- Right outer wall of a delivery robot's cargo body, outer face at y = 250.
- Datum: ground under the drive axle; positions are (x rearward, z up).
- Front cover ends at x = -302, rear frame at 271. Below: open slot under z = 418; behind x = 54 the base reaches z = 466.
- Head cheek: leans in 30° above z = 945, M4 screws at (-263, 962) and (-115, 968). Its stop button at (-215, 966) has a 28 mm nut.
- The panel drops 10 mm into place on the inner frame, past a 19 mm lock at (250, 523).
- It hangs there by two keyhole studs at (60, 860) and (200, 560), and is screwed from inside at three M4 bushes at (-280, 460), (-280, 790) and (-200, 925). Studs and bushes are separate parts, welded to the panel's inner face.
- Lidar: 76 mm head at (-232, 843), screws 43 mm above and below.
- Two 54 mm speakers at (-232, 593) and (-232, 716), under a grille screwed at (-232, 512).
- Window lining: 300 × 284 mm, centred at (-14, 652).
- Rear side cover: screws at (-50, 850), (90, 840), (215, 720), (215, 510); button cable at (135, 865).
- 100 a year.

This wall is mostly holes for other things, so laser cutting suits it: every position comes from one set-up. I use 2 mm aluminium, light enough for one person to hang, and powder-coat it. Before that the flat blank is brushed to break its cut edges by 0.3 mm; the program doesn't draw the breaks.

There is one bend. Along the top front edge a lip leans in 30 degrees under the head's cheek and holds the nuts for the head's screws. It is notched where the stop button's nut needs room.

The window opening, 297 × 274 mm, is slightly smaller than the lining behind it and hides the lining's edges. The lidar gets a 78 mm hole. One slot, 60 × 252 mm, serves both speakers, since the grille covers it.

The lower edge steps up from z = 418 to 466.5 where the base rises, and the rear top corner is rounded by 150 mm. At the lock a notch opens to the rear edge. It is 33 mm high: the 19 mm body, the 10 mm drop and 2 mm above and below.

CAD program (OpenSCAD, mm):

```openscad
// Right panel. Notched under the rear side cover (ARCH in the names below), where it drops over the lock, and under the head, for the stop button.

$fn = 96;
eps = 0.01;

SIDES = [-1, 1];
T_PANEL = 2;
CLEAR_3 = 3.4;
CLEAR_4 = 4.5;
CLINCH_HOLE_3 = 4.2;
CLINCH_HOLE_4 = 5.4;
SEAM = 0.5;
HALF_W = 250;
X_REAR = 275;
Z_BODY = 418;
Z_SPLIT = 466;
X_FRONT = -325;
FRONT_HALF = 210;
CORNER_ANGLE = 30;
X_CORNER = X_FRONT + (HALF_W - FRONT_HALF) * tan(CORNER_ANGLE);
X_SLOT_END = 54;
SLOT_END_R = 30;
WAY_D = 20;
WINDOW_X = [-162, 135];
WINDOW_Z = [514, 788];
WINDOW_R = 8;
WINDOW_CORNER_R = 25;
X_STRIP = -232;
STRIP_Z = [505, 893];
Z_SIDE_LIDAR = 843;
LIDAR_D = 76;
LIDAR_EARS = 43;
SHOULDER_R = 150;
X_ARCH_STEP = -100;
BUTTON_AT = [135, 865];
HEAD_STOP_AT = [-215, 966];
ARCH_BOSSES = [[-50, 850], [90, 840], [215, 720], [215, 510]];
KEYHOLE_DROP = 10;
HEAD_CREASE = [-303, 945];
HEAD_LEAN = 30;
HEAD_SCREWS_AT = [[-263, 962], [-115, 968]];
LOCK_AT = [250, 523];
LOCK_D = 19;

x0 = X_CORNER + 1;
x1 = X_REAR - 14;
top = HEAD_CREASE[1] - T_PANEL / sin(HEAD_LEAN);  // where the side and the flange would meet without a bend
flange_top = 973;
flange_h = (flange_top - top) / cos(HEAD_LEAN);   // along the slope

// The bend: inside radius T_PANEL
bend_r = 2 * T_PANEL;
back = bend_r * tan(HEAD_LEAN / 2);
bend_z = top - back;
bend_x0 = x0 + 3 + 36 * back / flange_h;
bend_x1 = X_ARCH_STEP - 2;

function polar(r, a) = [r * cos(a), r * sin(a)];
function arc(c, r, a0, a1, n) = [for (i = [0:n]) c + polar(r, a0 + (a1 - a0) * i / n)];

// A point (x, z) on the head's side, in the flange's own plane
function on_flange(p) = [p[0], (p[1] - HEAD_CREASE[1]) / cos(HEAD_LEAN) + T_PANEL / tan(HEAD_LEAN)];

module rounded_rectangle(w, h, r) {
    offset(r) square([w - 2 * r, h - 2 * r], center = true);
}

module window_outline() {
    hull() {
        for (x = [WINDOW_X[0] + WINDOW_R, WINDOW_X[1] - WINDOW_R])
            translate([x, WINDOW_Z[0] + WINDOW_R]) circle(WINDOW_R);
        translate([WINDOW_X[1] - WINDOW_CORNER_R, WINDOW_Z[1] - WINDOW_CORNER_R]) circle(WINDOW_CORNER_R);
        translate([WINDOW_X[0] + WINDOW_R, WINDOW_Z[1] - WINDOW_R]) circle(WINDOW_R);
    }
}

module side_outline() {
    slot_r = SLOT_END_R + SEAM;
    slot_x = X_SLOT_END - SEAM;
    slot_z = Z_SPLIT + SEAM;
    shoulder = [x1 - SHOULDER_R, top - SHOULDER_R];
    polygon(concat(
        [[x0, Z_BODY], [slot_x, Z_BODY]],
        arc([slot_x + slot_r, slot_z - slot_r], slot_r, 180, 90, 24),
        [[x1, slot_z]],
        arc(shoulder, SHOULDER_R, 0, asin((bend_z - shoulder[1]) / SHOULDER_R), 60),
        [[x0, bend_z]]
    ));
}

module side() {
    translate([0, HALF_W, 0]) rotate([90, 0, 0]) linear_extrude(T_PANEL)
        difference() {
            side_outline();
            window_outline();
            translate([X_STRIP, Z_SIDE_LIDAR]) circle(LIDAR_D / 2 + 1);
            translate([X_STRIP, 648]) rounded_rectangle(60, 252, 8);
            translate(BUTTON_AT) circle(WAY_D / 2);
            for (p = ARCH_BOSSES)
                translate(p) circle(d = CLEAR_4);
            for (s = SIDES)
                translate([X_STRIP, Z_SIDE_LIDAR + s * LIDAR_EARS]) circle(d = CLEAR_3);
            translate([X_STRIP, STRIP_Z[0] + 7]) circle(d = CLINCH_HOLE_3);
            translate([LOCK_AT[0] + LOCK_D / 2, LOCK_AT[1] - KEYHOLE_DROP / 2])
                rounded_rectangle(2 * LOCK_D + 4, LOCK_D + KEYHOLE_DROP + 4, 6);
        }
}

// The bend and the flange in section, as (y, z)
module flange_section() {
    c = [HALF_W - bend_r, bend_z];
    tip = [HALF_W - (flange_top - top) * tan(HEAD_LEAN), flange_top];
    polygon(concat(
        [[HALF_W, bend_z - eps]],
        arc(c, bend_r, 0, HEAD_LEAN, 12),
        [tip, tip - polar(T_PANEL, HEAD_LEAN)],
        arc(c, bend_r - T_PANEL, HEAD_LEAN, 0, 12),
        [[HALF_W - T_PANEL, bend_z - eps]]
    ));
}

module flange_cuts() {
    // slanted front end
    slope = 36 / flange_h;
    end = flange_h + 2;
    polygon([
        [bend_x0, back],
        [x0 + 3 + slope * end, end],
        [bend_x0 - 1, end],
        [bend_x0 - 1, back]
    ]);
    for (p = HEAD_SCREWS_AT)
        translate(on_flange(p)) circle(d = CLINCH_HOLE_4);
    translate(on_flange(HEAD_STOP_AT)) rounded_rectangle(34, 32, 6);
}

module flange() {
    difference() {
        translate([bend_x0, 0, 0]) rotate([90, 0, 90])
            linear_extrude(bend_x1 - bend_x0) flange_section();
        translate([0, HALF_W, top]) rotate([90 + HEAD_LEAN, 0, 0])
            translate([0, 0, -eps]) linear_extrude(T_PANEL + 2 * eps) flange_cuts();
    }
}

union() {
    side();
    flange();
}
```
